A marching drum hangs on 9.5 mm steel rods held in aluminium sockets. These screws clamp the rods, and half of them are slackened whenever the drum's height is changed.

- Each runs in an M5 thread square to the rod. The socket's outer face is 12 mm from the rod's axis, and the tip bears on the rod.
- Two sit one above the other along the rod, 20 mm apart.
- A standard drum key with a 5.5 mm square must turn it. Where the drum blocks the key, an 8 mm open spanner must reach it from the side, clear of the socket.
- When the player bounces, the rod pushes back on one screw with about 360 N.
- Rain and sweat.
- Eight per drum, 24,000 a year.

Two tools have to fit one head, so I stack them: a 5.5 mm square for the drum key on top of a hexagonal collar, 8 mm across flats and 3 mm high, for the spanner. The whole head is 8.5 mm high. Neighbouring collars are 20 mm apart and leave more than 10 mm between them.

From the rod's surface to the socket's face there are 12 - 4.75 = 7.25 mm. The shank is 12 mm long, so with the screw tight the collar stands 4.75 mm off the socket, and a spanner on it clears the socket. A 4.5 mm neck, 1 mm long, ends the thread under the collar.

At 24,000 a year it is cold-headed from C10C steel, with the collar trimmed to its hexagon, the thread rolled and the surface nickel plated. The 360 N is only 25 MPa in an M5 thread.

The model, in FreeCAD:

```python
"""Key screw. The square takes a drum key. Where the drum is in a key's way, the collar takes an 8 mm spanner from the side."""

import math

import FreeCAD as App
import Part
from FreeCAD import Vector

KEY_LONG = 12
KEY_SQUARE, KEY_CORNER = 5.5, 0.8  # for a standard drum key
KEY_FLATS, KEY_COLLAR, KEY_HIGH, KEY_NECK = 8, 3, 8.5, (4.5, 1)

square = Part.makeBox(KEY_SQUARE, KEY_SQUARE, KEY_HIGH, Vector(-KEY_SQUARE / 2, -KEY_SQUARE / 2, 0))
upright = [e for e in square.Edges if abs(e.Vertexes[0].Z - e.Vertexes[1].Z) > 1e-6]
square = square.makeFillet(KEY_CORNER, upright)

radius = KEY_FLATS / 2 / math.cos(math.pi / 6)
corners = [Vector(radius * math.cos(i * math.pi / 3), radius * math.sin(i * math.pi / 3), 0) for i in range(6)]
collar = Part.Face(Part.makePolygon(corners + corners[:1])).extrude(Vector(0, 0, KEY_COLLAR))

neck = Part.makeCylinder(KEY_NECK[0] / 2, KEY_NECK[1], Vector(0, 0, -KEY_NECK[1]))
thread = Part.makeCylinder(2.5, KEY_LONG - KEY_NECK[1], Vector(0, 0, -KEY_LONG))  # M5

result = square.fuse(collar).fuse(neck).fuse(thread).removeSplitter()
Part.show(result)
```
